An outdoor 12 kV circuit breaker stands in a welded tank of 2.5 mm stainless sheet. Its nameplate needs a carrier on the tank's front.

- The plate is 124 × 72 × 0.5 mm, with four 3.1 mm holes on 114 × 62 mm.
- It is held by 3 mm blind rivets with a total grip of 2 mm. Their tails stand 1.8 mm out behind.
- No hole may pass through the tank wall, which must stay tight to IP54.
- Pressed ribs, 5 mm high, frame a flat field of 131 × 87 mm. The carrier stands within it.
- The plate must stand proud of the ribs, so that they don't hide it from someone looking up at an angle.
- Rain must not collect behind the plate.
- It carries only the plate's own weight.
- 600 a year.

The plate must be riveted, but the tank may not be drilled. So I put the rivets in a shallow channel that is welded to the wall by the edges of its two legs. It is laser-cut and folded from 304 sheet, which welds to the tank and rusts no sooner than it does.

The sheet is 1.5 mm thick. With the 0.5 mm plate, that fills the rivets' 2 mm grip.

The channel is 130 × 84 mm outside, so it fits on the flat field between the ribs. It is 9 mm high, which lifts the plate 4 mm above the ribs' crowns. Behind the web 7.5 mm remain, and the rivet tails need 1.8.

The legs run lengthwise and both ends are open, so water that gets behind the plate runs out sideways. Four 3.1 mm holes match the plate's.

CAD program (CadQuery, mm):

```python
"""Nameplate holder."""

import cadquery as cq

RIVET_HOLE = 3.1
NAMEPLATE = (124, 72)
HOLDER = (130, 84)
HOLDER_H = 9
RIVET_IN = 5
COVER_T = 1.5

# The bent sheet: inner bend radius COVER_T, outer bend radius 2 * COVER_T
inside = (
    cq.Workplane("XY")
    .box(HOLDER[0], HOLDER[1] - 2 * COVER_T, HOLDER_H - COVER_T, centered=(True, True, False))
    .edges("|X and >Z")
    .fillet(COVER_T)
)
holder = (
    cq.Workplane("XY")
    .box(HOLDER[0], HOLDER[1], HOLDER_H, centered=(True, True, False))
    .edges("|X and >Z")
    .fillet(2 * COVER_T)
    .cut(inside)
)

# Rivet holes
holder = (
    holder.faces(">Z")
    .workplane(origin=(0, 0, HOLDER_H))
    .rarray(NAMEPLATE[0] - 2 * RIVET_IN, NAMEPLATE[1] - 2 * RIVET_IN, 2, 2)
    .hole(RIVET_HOLE)
)

result = holder
```
